- One side plate of a fixed fork that carries a cart's front wheel and its brake.
- Datum: wheel axle; x forward, z up. Brake line: from the axle, rearward, 52° above level.
- Wheel: radius 100, on an M12 bolt, midway between two cheeks 62 mm apart; bush collars 28 mm across bear on the cheek.
- Frame tube: the end of a 60 x 40 section, x = -165 to -105, z = 145 to 185, meets the inner cheek.
- Brake actuator: M6 anchor screw 285 mm along the brake line.
- Between the cheeks: a guide block 122 to 141 mm along the line, 27 mm to each side of it; a web 134 to 250 mm along, 47 to 52 mm behind it.
- Cover: front wall at x = -26 above z = 106; roof at z = 270.
- Load: 1 kN per wheel over two cheeks; brake thrust 750 N.
- 1,200 a year, among wet mortar.

Two cheeks share the wheel's load, so the axle hole sees 500 / (12 × 4.76) = 9 MPa. Bending beside the tube is far worse: the inner cheek alone passes the whole 1 kN to it, from 31 + 4.76 = 36 mm to the side. If a strip no wider than the tube takes it all, that makes 1000 × 36 / (60 × 4.76² / 6) = 159 MPa, against a yield of 235 MPa. A 3.42 mm sheet would see 308 MPa by the same sum. So I take 4.76 mm S235, which also gives stiffness and easy welding, laser-cut with no bends. A flat plate with plain holes serves inner and outer, left and right, so one cut part covers all 1,200.

The nose is a 22 mm radius round the axle, which backs the whole bush collar. From there the plate widens by 24° and covers the tube's end completely, for a weld all round.

Its rear edge runs parallel to the brake line, 56 mm behind it, which leaves a 4 mm step outside the web for a fillet weld. The top end reaches 14 mm past the centre of the 6.6 mm anchor hole.

CAD program (build123d, mm):

```python
"""Fork cheek, drawn flat: the origin is the wheel axle, x is forward, y is up (the brief's z), and z is the plate's thickness."""

import math
from build123d import *

T_PLATE = 4.76
CLEAR = {3: 3.4, 4: 4.5, 5: 5.5, 6: 6.6, 8: 9, 10: 11, 12: 12.5}
BRAKE_ANGLE = 52
BRAKE_SHUT = 125
BRAKE_EYE = 160
BRAKE_ANCHOR = BRAKE_EYE + BRAKE_SHUT
FORK_BACK, FORK_WEB = -56, (134, 250)


def polar(length, angle, start=(0, 0)):
    return start[0] + length * math.cos(math.radians(angle)), start[1] + length * math.sin(math.radians(angle))


def outline(points):
    """A closed sketch through (x, y) corners; a third number rounds that corner."""
    with BuildSketch() as sketch:
        Polygon(*[p[:2] for p in points], align=None)
        for x, y, radius in (p for p in points if len(p) > 2):
            fillet(sketch.vertices().sort_by_distance((x, y, 0))[0], radius)
    return sketch.sketch


def brake_point(r, s=0):
    """From the front axle, r along the brake line and s above it."""
    return polar(s, 90 - BRAKE_ANGLE, polar(r, 180 - BRAKE_ANGLE))


nose = polar(22 / math.sin(math.radians(12)), -48)
with BuildPart() as cheek:
    extrude(outline([(*nose, 22), (*polar(345, 120, nose), 30), (*brake_point(BRAKE_ANCHOR + 14, 14), 12), (*brake_point(BRAKE_ANCHOR + 14, -14), 12), (*brake_point(FORK_WEB[1] + 4, FORK_BACK), 10),
                     (*brake_point(FORK_WEB[0] - 6, FORK_BACK), 4), (*polar(228, 144, nose), 3)]), amount=T_PLATE)
    Hole(CLEAR[12] / 2)
    with Locations(brake_point(BRAKE_ANCHOR)):
        Hole(CLEAR[6] / 2)

result = cheek.part
```
